A hollow-shaft encoder rides on the tail of a motor shaft, and this part must keep its body from turning while letting it follow 0.1 mm of run-out at 1500 rpm with no more than about 15 N on its bearings. The datum is the shaft axis on the flat wall between motor and encoder. The wall has M3 threads 40 mm to the left and right and a recess 70 mm across and 4 mm deep; the encoder has M3 threads 24 mm above and below, on 8 mm pads. The 12 mm shaft passes through the middle. Lead sockets limit the part to 93 mm across. The fitter needs 6° of adjustment each way about the axis. Quantity: 300 a year, in a warm, dry chamber.

It must be soft across the shaft and stiff about it, which is what a cross flexure does in one flat sheet. A rim on the wall carries a floating square by four upright arms; the square carries the encoder by four level ones. Each direction has its own four arms, 1 mm wide and 15 mm long in 0.5 mm sheet. Their stiffness is about 4 × 190,000 × 0.5 × 1³ / 15³ = 113 N/mm, so 0.1 mm puts about 11 N on the encoder.

That movement bends the arms to about 250 MPa on every turn, so I use hard 301 spring strip and round the arm roots to 0.5 mm. Laser cutting suits the 1.5 mm slits and needs no die. The rim is 90 mm across, and its two screw slots are curved about the axis for the 6° each way. The 22 mm hole clears the shaft.

CAD program (build123d, mm):

```python
"""Encoder tether."""

from math import hypot
from build123d import *

ENCODER_SCREW_R = 24
RECESS_D = 70
TETHER_T, TETHER_D, TETHER_BORE, TETHER_CORNER = 0.5, 90, 22, 3
ARM_W, ARM_L, ARM_ROOT, SLIT_W, PAD_W = 1, 15, 0.5, 1.5, 9  # the tether's spring arms: 105 N/mm across the shaft, 2500 Nm/rad about it
TETHER_SCREW_R, TETHER_SWING, SMALL_HOLE = 40, 12, 3.4
ENCODER_SCREWS = [(0, -ENCODER_SCREW_R), (0, ENCODER_SCREW_R)]


def rounded(corners, plane=Plane.XY):
    """A closed outline through corners (u, v) or (u, v, radius)."""
    with BuildSketch(plane) as outline:
        Polygon(*[c[:2] for c in corners], align=None)
        for radius in sorted({c[2] for c in corners if len(c) > 2}):
            spots = [Vector(c[:2]) for c in corners if c[2:] == (radius,)]
            fillet([v for v in outline.vertices() if any((Vector(v) - s).length < 1e-6 for s in spots)], radius)
    return outline.sketch


def both_sides(corners):
    """Corners on the +y side, outward, completed by their mirror image."""
    return [(c[0], -c[1], *c[2:]) for c in corners] + corners[::-1]


def tether_outline():
    """A cross flexure: the rim on the wall carries a floating square by four arms along y, and the square carries the encoder by four arms along x."""
    outside, inside, pad = ENCODER_SCREW_R + ARM_W / 2, ENCODER_SCREW_R - ARM_W / 2, PAD_W / 2
    slit = rounded(both_sides([
        (inside - pad - SLIT_W, pad + SLIT_W, TETHER_CORNER + ARM_ROOT), (inside - SLIT_W, pad + SLIT_W, ARM_ROOT), (inside - SLIT_W, pad + ARM_L, ARM_ROOT),
        (inside, pad + ARM_L, ARM_ROOT), (inside, pad, ARM_ROOT), (inside - pad, pad, TETHER_CORNER - ARM_ROOT)]))
    with BuildSketch() as outline:
        Circle(TETHER_D / 2)
        Circle(RECESS_D / 2, mode=Mode.SUBTRACT)
        RectangleRounded(2 * outside, 2 * outside, TETHER_CORNER)
        Rectangle(2 * TETHER_SCREW_R, PAD_W)
        RectangleRounded(PAD_W, 2 * ENCODER_SCREW_R + PAD_W, TETHER_CORNER)
        roots = [v for v in outline.vertices() if abs(Vector(v).length - hypot(outside, pad)) < 1e-6]
        fillet(roots, ARM_ROOT)
        fillet([v for v in outline.vertices() if abs(Vector(v).length - RECESS_D / 2) < 1e-6], TETHER_CORNER)
        with PolarLocations(0, 4):
            add(slit, mode=Mode.SUBTRACT)
        Circle(TETHER_BORE / 2, mode=Mode.SUBTRACT)
        with Locations(*ENCODER_SCREWS):
            Circle(SMALL_HOLE / 2, mode=Mode.SUBTRACT)
        for side in (0, 180):
            with BuildLine(mode=Mode.PRIVATE) as swing:
                CenterArc((0, 0), TETHER_SCREW_R, side - TETHER_SWING / 2, TETHER_SWING)
            SlotArc(swing.wire(), SMALL_HOLE, mode=Mode.SUBTRACT)
    return outline.sketch


with BuildPart() as tether:
    extrude(tether_outline(), TETHER_T)

result = tether.part
```
